- Drives two equal wheels, one on each side, in the leg drive of a toy robot. Reduction 5:3.
- Wheels: acetal, 20 teeth, module 1.25, pressure angle 20°, profile shift −0.3. Their axes are 20 mm from this gear's axis.
- Axle: square, 4.4 mm over the flats and 5.8 mm over the corners. A child pushes the gear on endwise, and the wheels after it.
- Room along the axle: 10.2 mm, between a fixed beam and a passing crank.
- Torque: up to 0.4 N m at a stall, which may all go through one tooth.
- Speed: about 50 rpm in use, up to 195 rpm unloaded. No regular greasing.
- 100,000 a year.

A 5:3 reduction to 20 teeth needs 12 teeth. Unshifted, a 20° gear is undercut below about 17, and (17 − 12)/17 = 0.29. A shift of +0.3 avoids that. It also balances the wheels' −0.3, so the axes stay at 1.25 × 32/2 = 20 mm.

At a stall the tooth force is 0.4/0.0075 = 53 N. The tooth is about 7.4 mm wide at the pitch line, so with a form factor of 0.3 the root sees 53/(7.4 × 1.25 × 0.3) = 19 MPa. PA6 carries that, and nylon runs better against acetal than acetal on itself.

The gear is 9.6 mm wide, which leaves 0.3 mm at each side. Its teeth are bevelled toward both faces, so they find the gaps when the wheels are pushed on.

Ring recesses on both faces leave a 2.4 mm web and even walls for moulding. Crush ribs in the square bore hold it on the axle.

The part in CadQuery (millimetres):

```python
"""Gear 12."""

from math import acos, cos, pi, radians, sin, tan
import cadquery as cq

DRAFT = 0.6
SLOPE = tan(radians(DRAFT))
GAP = 0.1  # the teeth's bevel starts this far inside their root circle, and ends this far outside their tip circle
RIB, RIB_BITE, RIB_PLAY = 0.4, 0.1, 0.1  # crush ribs hold what a hand pushes together: half their width, what each gives, and the play beside them
PITCH = 10
AXLE_FLATS = 4.4
SOCKET_FLATS, SOCKET_R, SOCKET_SEAT, SOCKET_FLARE = AXLE_FLATS + RIB_PLAY, 0.5, 5.6, 4
PRESSURE_ANGLE = radians(20)
MODULE = 1.25
PINION_TEETH = 12
SHIFT = 0.3
BACKLASH = 0.12
GEAR_W, GEAR_BAND, GEAR_WEB = 9.6, 4.4, 2.4
HUB_D = 8.2
PINION_RECESS_D = 10.4
SIDES = (1, -1)


def turned(profile):
    """A profile of (radius, z), revolved about Z."""
    return cq.Workplane("XZ").polyline(profile).close().revolve(360, (0, 0), (0, 1))


def mirrored(half):
    """Completes a (radius, z) profile about z = 0."""
    return half + [(r, -z) for r, z in reversed(half) if z]


def socket_section(more=0):
    return cq.Sketch().rect(SOCKET_FLATS + more, SOCKET_FLATS + more).vertices().fillet(SOCKET_R + more / 2).reset()


def socket(floor, top):
    """The square hole for an axle, from z = floor to top; a crush rib on each flat grips it near the floor."""
    base = cq.Workplane("XY", origin=(0, 0, floor))
    ribs = base.polarArray(AXLE_FLATS / 2 - RIB_BITE + RIB, 0, 360, 4).polygon(4, 2 * RIB).extrude(SOCKET_SEAT)
    return cq.Workplane("XY", origin=(0, 0, floor)).placeSketch(socket_section()).extrude(top - floor).cut(ribs)


def through_socket():
    """A square hole that grips in its middle, and flares toward both ends."""
    flare = 2 * tan(radians(SOCKET_FLARE)) * (PITCH - SOCKET_SEAT) / 2
    mouth = (
        cq.Workplane("XY")
        .placeSketch(
            socket_section(flare).moved(cq.Location(cq.Vector(0, 0, -PITCH / 2))),
            socket_section().moved(cq.Location(cq.Vector(0, 0, -SOCKET_SEAT / 2))),
        )
        .loft(ruled=True)
    )
    return socket(-SOCKET_SEAT / 2, SOCKET_SEAT / 2).union(mouth).union(mouth.mirror("XY"))


def flank(module, teeth, shift=0.0, backlash=BACKLASH, addendum=1.0, dedendum=1.25):
    """(radius, half the tooth's angle) from root to tip of an involute tooth; below the base circle its sides are parallel."""
    pitch = module * teeth / 2
    base, root, tip = pitch * cos(PRESSURE_ANGLE), pitch - (dedendum - shift) * module, pitch + (addendum + shift) * module
    involute = lambda angle: tan(angle) - angle
    half = lambda r: (pi / 2 + 2 * shift * tan(PRESSURE_ANGLE) - backlash / module) / teeth + involute(PRESSURE_ANGLE) - involute(acos(base / r))
    start = max(base + 0.1 * module, root)
    return [(root, half(start) * start / root)] * (start > root) + [(r, half(r)) for r in (start, (start + tip) / 2, tip)]


def toothed(points, teeth, phase):
    """The outline of all teeth; phase 0 puts a tooth on +X, and 0.5 a gap."""
    polar = lambda r, angle: (r * cos(angle), r * sin(angle))
    step = 2 * pi / teeth
    root, root_half = points[0]
    outline = cq.Workplane("XY", origin=(0, 0, -GEAR_W / 2)).moveTo(*polar(root, phase * step - root_half))
    for k in range(teeth):
        middle = (k + phase) * step
        rising, falling = ([polar(r, middle + side * half) for r, half in points] for side in (-1, 1))
        if len(points) > 3:
            outline = outline.lineTo(*rising[1])
        outline = (
            outline.threePointArc(rising[-2], rising[-1])
            .threePointArc(polar(points[-1][0], middle), falling[-1])
            .threePointArc(falling[-2], falling[-3])
        )
        if len(points) > 3:
            outline = outline.lineTo(*falling[0])
        outline = outline.threePointArc(polar(root, middle + step / 2), polar(root, middle + step - root_half))
    return outline.close()


def recess(outer_d, floor, face):
    """A drafted ring round a gear's hub."""
    lean = abs(face - floor) * 2 * SLOPE
    return turned([(HUB_D / 2 - lean, face), (HUB_D / 2, floor), (outer_d / 2 - lean, floor), (outer_d / 2, face)])


teeth = PINION_TEETH
shift = SHIFT
phase = 0.5
recess_d = PINION_RECESS_D

points = flank(MODULE, teeth, shift)
gear = toothed(points, teeth, phase).extrude(GEAR_W)
gear = gear.intersect(turned(mirrored([(0, GEAR_W / 2), (points[0][0] - GAP, GEAR_W / 2), (points[-1][0] + GAP, GEAR_BAND / 2)])))  # bevelled on both sides
for side in SIDES:
    gear = gear.cut(recess(recess_d, side * GEAR_WEB / 2, side * GEAR_W / 2))
gear = gear.cut(through_socket())

result = gear
```
